Under the tank of our spraying drone is a threaded spigot. Design the cap that closes it, holds the strainer and passes the liquid on to the suction hose. Operators take it off by hand, in gloves, to drain the tank and rinse the strainer.

Heights in mm, up from the face on which the hose elbow seats. The spigot's rim is at 8.5, bore 24, with an M34 x 2 thread from there to 19.5 and a 42 mm flange at 22.5. A rubber gasket, 34.6 x 24 and 2.5 thick, goes against the rim and should be squeezed to 2. The strainer is a 20 mm thimble standing up into the spigot, with a flange 26.6 wide and 0.5 thick. The elbow comes from below with a G1/4 thread, 6 long, and an O-ring.

Only the tank's head and the pump's suction act on it. Pesticide, fertiliser and mud do too. 300 a year.

Two threads, a seat and a recess, all on one axis, make this a turned part, and 300 a year is too few for a mould with two unscrewing cores. Acetal cuts clean threads, runs easily on a plastic spigot and hardly swells in water.

The floor is 6.5 mm thick, which puts the gasket's seat 2 mm below the rim. G1/4 goes right through it. The strainer's flange lies in a recess 27 mm wide and 0.5 mm deep, flush with the floor, so the gasket seals on the cap itself and not on the strainer. The elbow's 6 mm thread ends just under it.

Above the floor a relief of 34.6 mm, 5 mm high, keeps the gasket in the cap when it comes off. The M34 thread follows and engages 8 mm, four turns. The cap is 22 mm high, 0.5 mm short of the flange, and 42 mm across, with eight shallow flutes for a gloved hand.

CAD program (build123d, mm):

```python
"""Outlet cap. The origin is the seat of the elbow."""

import math
from build123d import *

LEAD_IN = 0.5
OUTLET_D = 34
CAP_RELIEF = (0.6, 5)
OUTLET_CAP_D, OUTLET_CAP_H, OUTLET_CAP_FLOOR, OUTLET_FLUTES = 42, 22, 6.5, 8
PORT_THREAD = 13.16
STRAINER_T = 0.5
STRAINER_SEAT_D = 27


def chamfered(corners):
    """The points of an outline; a corner with a third number is cut off by that much."""
    points = []
    for before, here, after in zip(corners[-1:] + corners[:-1], corners, corners[1:] + corners[:1]):
        if len(here) == 2:
            points.append(here)
            continue
        for other in (before, after):
            run = math.dist(here[:2], other[:2])
            points.append(tuple(here[i] + (other[i] - here[i]) * here[2] / run for i in (0, 1)))
    return points


def half_section(corners, axis="Z"):
    """The sketch that is revolved about that axis, from (radius, length) corners."""
    with BuildSketch(Plane.XZ if axis == "Z" else Plane.YX) as section:
        Polygon(*chamfered(corners), align=None)
    return section.sketch


def cap_bore(d, mouth, floor):
    """A thread from the mouth, and the relief between it and the floor."""
    relief, step = (d + CAP_RELIEF[0]) / 2, floor + math.copysign(CAP_RELIEF[1], mouth - floor)
    return [(relief, floor), (relief, step), (d / 2, step), (d / 2, mouth, LEAD_IN)]


STRAINER_Z = OUTLET_CAP_FLOOR - STRAINER_T
OUTLET_CAP_OUTSIDE = [(OUTLET_CAP_D / 2, OUTLET_CAP_H, LEAD_IN), (OUTLET_CAP_D / 2, 0, 1)]

with BuildPart() as cap:
    revolve(half_section([*cap_bore(OUTLET_D, OUTLET_CAP_H, OUTLET_CAP_FLOOR), *OUTLET_CAP_OUTSIDE, (PORT_THREAD / 2, 0), (PORT_THREAD / 2, STRAINER_Z),
                          (STRAINER_SEAT_D / 2, STRAINER_Z), (STRAINER_SEAT_D / 2, OUTLET_CAP_FLOOR)]), Axis.Z)
    with PolarLocations(OUTLET_CAP_D / 2 + 4.5, OUTLET_FLUTES):  # grip flutes
        Hole(5.5)

result = cap.part
```
